The sensors of a drone's camera sit in a plastic case that is open on one side. The part wanted closes that side, carries the sensors and forms one end of the tilt axis. Datum: the point where the tilt axis crosses the case's rim; x forward, z up, outward positive, in mm.

- Case: 51 × 44 outside with 8 mm corners, 2 mm walls. Screws of 2.2 mm go into 6.4 mm posts at x ±20.5, z ±17.
- The sensors' metal frame ends 1.5 inside the rim, with M2 threads at x 14, z ±14.5. It gives off about 5 W.
- A bearing in the fixed yoke lies 6 to 9 outside the rim. A shoulder screw runs in it: shoulder 6 long, ending flush with the bearing, then 3.8 of M2 thread.
- Camera mass about 0.14 kg, landings at 3 g.
- Light rain.
- 60 a year.

Heat and a fine thread rule out plastic. The sensors' 5 W has no other good way out of a closed plastic case, and an M2 pivot thread needs metal. The lid is milled from 6061-T6 plate in two set-ups, which 60 a year allow without tooling.

The lid's outside, about 26 cm², sheds the 5 W only in moving air. In flight, at about 60 W/m²K, it runs 5 / (60 × 0.0026) = 32 K above the air. In still air, at about 10 W/m²K, the same sum gives 190 K: there the lid is too small, and sensors left on overheat. The camera's 0.14 kg, at about 900 J/kgK, warms by 2.4 K a minute. From cold, 10 minutes on the ground add 24 K, less than the 32 K of flight; after a landing those 32 K are already there. So on the ground the sensors may run for 10 minutes at most from cold, and are switched off at landing, unless a fan blows on the lid. That can be forgotten, so the designer of the gimbal's controller, which feeds the camera, is asked to cut this feed when the thermometer in the camera's inertial sensor reaches the lowest limit in the sensors' data sheets.

The plate is 3 mm thick, so the 6 mm shoulder starts on its outer face and ends flush with the bearing. Inside, a raised spigot adds 1.5 mm. It does three jobs: it centres the lid in the case with 0.2 mm of gap on each side, it meets the sensor frame to take its heat, and it makes the metal 4.5 mm deep at the pivot, enough for 3.8 mm of thread.

The spigot's corners are cut off by 11 mm, which leaves about 0.6 mm to the case's screw posts. Six clearance holes of 2.4 mm take the lid's and the frame's screws. The outer edge has a 1 mm chamfer.

Against rain the lid is sealed at assembly. If it lay dry on the plastic rim, water could creep in there and through the screw holes. So before it is closed, the rim and the four posts get a thin bead of neutral-curing silicone, and the frame's two screws a dab of it under their heads. The pivot's thread, which goes right through, gets a drop of threadlocker when its screw goes in, once the closed camera is in the yoke. Whoever opens the case later cuts the bead and lays a new one.

The model, in build123d:

```python
"""Camera lid. Its outer face lies on z = 0, the spigot below; the case's rim, the brief's datum, is at z = -3. x runs aft and y down, so the brief's x 14 is -14 here. It carries the sensor frame, sheds its heat, and takes the tilt axis's pivot screw."""

from build123d import *

CAMERA, CAMERA_R, CAMERA_WALL = (51, 66, 44), 8, 2  # long, wide, high
LID_SCREWS = [(x, z) for x in (-20.5, 20.5) for z in (-17, 17)]
LID_T, LID_EDGE, LID_HOLE = 3, 1, 2.4
LID_SPIGOT, LID_CORNER = (CAMERA[0] - 2 * CAMERA_WALL - 0.4, CAMERA[2] - 2 * CAMERA_WALL - 0.4, 1.5), 11
PIVOT_SCREW = (2.98, 6, 2, 3.8, 5, 2)
SENSOR_FRAME_X = -16
SENSOR_FRAME_T = 4
FRAME_SCREWS = [(SENSOR_FRAME_X + SENSOR_FRAME_T / 2, z) for z in (-14.5, 14.5)]

with BuildPart() as lid:
    with BuildSketch():
        RectangleRounded(CAMERA[0], CAMERA[2], CAMERA_R)
    extrude(amount=-LID_T)
    chamfer(lid.edges().group_by(Axis.Z)[-1], LID_EDGE)
    with BuildSketch(Plane.XY.offset(-LID_T)) as spigot:
        Rectangle(*LID_SPIGOT[:2])
        chamfer(spigot.vertices(), LID_CORNER)
    extrude(amount=-LID_SPIGOT[2])
    Hole(PIVOT_SCREW[2] / 2)  # M2
    with Locations(*LID_SCREWS, *FRAME_SCREWS):
        Hole(LID_HOLE / 2)

result = lid.part
```
